Fingers that reach under the plinth of a battery tower must not touch the 634 V copper below its deck, and whatever covers that copper must not feed a fire. The datum is the connector's centre on the deck's top face: the deck's underside lies at z −1.5 and has M4 collars, 5.5 mm across and 1.5 mm high, at (0, ±78), for screws 6 mm long that must stay below z 0, where the next unit lands. The live group fills x −34 to 19, y ±64 and reaches down to z −28, floats 1.5 mm each way and has wires looping to about z −32; a 6 mm² earth wire leaves downward at (0, −7), a steel bearer stands at y −89.5, and 2,000 are needed a year.

A closed cup keeps fingers away from every side, and moulding in PC-ABS V0 gives it walls, ears and screw seats in one flame retardant piece.

Inside it measures 64 × 136 mm at the rim. With its float the live group spans x −35.5 to 20.5, so the cup is centred at x −7 and leaves over 2 mm free all round. Its floor at z −40 lies 8 mm below the wires. Walls and floor are 2 mm thick, with about 0.9° of draft.

Two ears sit over the deck's collars in 6 mm seats, one round and one lengthened by 1 mm, so that the moulding's length may vary. They are 4.7 mm high: a 6 mm screw then ends 0.2 mm below the landing face.

The earth wire leaves through an 11 mm hole, which a 12 mm test finger can't pass. The ears end 4.5 mm before the bearer.

CAD program (build123d, mm):

```python
"""Link guard. Keeps fingers from the live copper under the deck. Origin: the connector's centre on the deck's top face."""

import math
from collections import defaultdict
from build123d import *

SIDES = (1, -1)
CLEAR = {3: 3.4, 4: 4.5, 5: 5.5, 6: 6.6, 16: 17.5}  # ISO 273 clearance holes
T = 1.5
FRAME_T = 2
RAIL_T = 3
COLLAR_HS = {T: {4: 1.5, 5: 1.5, 6: 1.8}, FRAME_T: {4: 1.7, 5: 2}, RAIL_T: {6: 2.6}}  # by sheet and thread, as high as the hole's metal gives
ROOT_R = 0.7
EAR_D, EAR_W, COLLAR_SEAT_D, COLLAR_SEAT_H, EAR_SLOT = 11, 14, 6, COLLAR_HS[T][4] + 0.3, 1
EAR_TOP = 6.2
EARTH_PIN = (0, -7)
GUARD_X = -7
GUARD_W = 64
GUARD_L = 136
GUARD_H = 40
GUARD_T = 2
GUARD_EAR_Y = 78
GUARD_HOLE = 11


def oblong(w, h, r=0, u=0, v=0):
    """A rectangle about its middle, with corners of radius r."""
    with BuildSketch(mode=Mode.PRIVATE) as sketch:
        with Locations((u, v)):
            if 2 * r >= min(w, h):
                SlotOverall(max(w, h), min(w, h), rotation=0 if w > h else 90)
            elif r:
                RectangleRounded(w, h, r)
            else:
                Rectangle(w, h)
    return sketch.face()


def disc(d, u=0, v=0):
    with BuildSketch(mode=Mode.PRIVATE) as sketch:
        with Locations((u, v)):
            Circle(d / 2)
    return sketch.face()


def outline(*points):
    with BuildSketch(mode=Mode.PRIVATE) as sketch:
        Polygon(*points, align=None)
    return sketch.face()


def across(axis, at):
    """The sketch plane square to an axis: (y, z) across X, (x, z) across Y, (x, y) across Z."""
    return {"X": Plane.YZ.offset(at), "Y": Plane.XZ.offset(-at), "Z": Plane.XY.offset(at)}[axis]


def pad(axis, a, b, *sketches, mode=Mode.ADD):
    """Extrudes sketches along an axis from a to b."""
    plane = across(axis, min(a, b))
    extrude([plane * s for s in sketches], abs(b - a), dir=getattr(Axis, axis).direction, mode=mode)


def cut(axis, a, b, *sketches):
    pad(axis, a, b, *sketches, mode=Mode.SUBTRACT)


def taper(axis, *levels, mode=Mode.ADD):
    """A drafted body through (height, sketch) levels."""
    loft([across(axis, at) * s for at, s in levels], ruled=True, mode=mode)


def turned(*profile, at=((0, 0),), plane=Plane.XY, mode=Mode.ADD):
    """Revolves a (diameter, height) profile about the plane's normal, at each place."""
    section = outline(*[(d / 2, z) for d, z in profile])
    for u, v in at:
        place = plane.location * Pos(u, v)
        revolve(place * (Plane.XZ * section), Axis(place.position, plane.z_dir), mode=mode)


def holes(axis, a, b, d, places):
    cut(axis, a, b, *[disc(d, *p) for p in places])


def inside_corners(builder, among=ShapeList):
    """The edges at which two faces meet in a hollow."""
    normals = defaultdict(list)
    for face in builder.faces():
        for edge in among(face.edges()):
            normals[edge].append(face.normal_at(edge @ 0.5))
    creases = [(edge, n[0] - n[-1]) for edge, n in normals.items() if n[0].dot(n[-1]) < 0.9]
    return ShapeList(edge for edge, aside in creases if builder.part.is_inside(edge @ 0.5 + aside * 0.05))


def blend(builder, axis, at, r):
    """Rounds the inside corners where walls and bosses stand on the faces at that height."""
    fillet(inside_corners(builder, lambda edges: edges.filter_by_position(getattr(Axis, axis), at - 0.01, at + 0.01)), r)


GUARD_EARS = [(0, s * GUARD_EAR_Y) for s in SIDES]


def ear_holes(sheet, top, ears):
    """Two ears are located on a sheet's collars, one in a round seat and the other in a slot."""
    for ear, slot in zip(ears, (0, EAR_SLOT)):
        for d, z in ((CLEAR[4], top), (COLLAR_SEAT_D, sheet + math.copysign(COLLAR_SEAT_H, top))):
            cut("Z", sheet, z, oblong(d, d + slot, d, *ear) if slot else disc(d, *ear))


t, floor = GUARD_T, -GUARD_H
with BuildPart() as guard:
    taper("Z", (-T, oblong(GUARD_W + 2 * t, GUARD_L + 2 * t, 10, GUARD_X)), (floor - t, oblong(GUARD_W + 2 * t - 1.2, GUARD_L + 2 * t - 1.2, 9.4, GUARD_X)))
    pad("Z", -T - t, -T, oblong(EAR_W, 2 * GUARD_EAR_Y + EAR_W, 6))
    turned((0, -T), (EAR_D, -T), (EAR_D - 0.2, -EAR_TOP), (0, -EAR_TOP), at=GUARD_EARS)
    taper("Z", (-T, oblong(GUARD_W, GUARD_L, 8, GUARD_X)), (floor, oblong(GUARD_W - 1.2, GUARD_L - 1.2, 7.4, GUARD_X)), mode=Mode.SUBTRACT)
    blend(guard, "Z", floor, ROOT_R)
    fillet(guard.edges().group_by(Axis.Z)[0], ROOT_R + t)
    ear_holes(-T, -EAR_TOP, GUARD_EARS)
    holes("Z", floor - t, floor, GUARD_HOLE, [EARTH_PIN])  # for the earth wire

result = guard.part
```
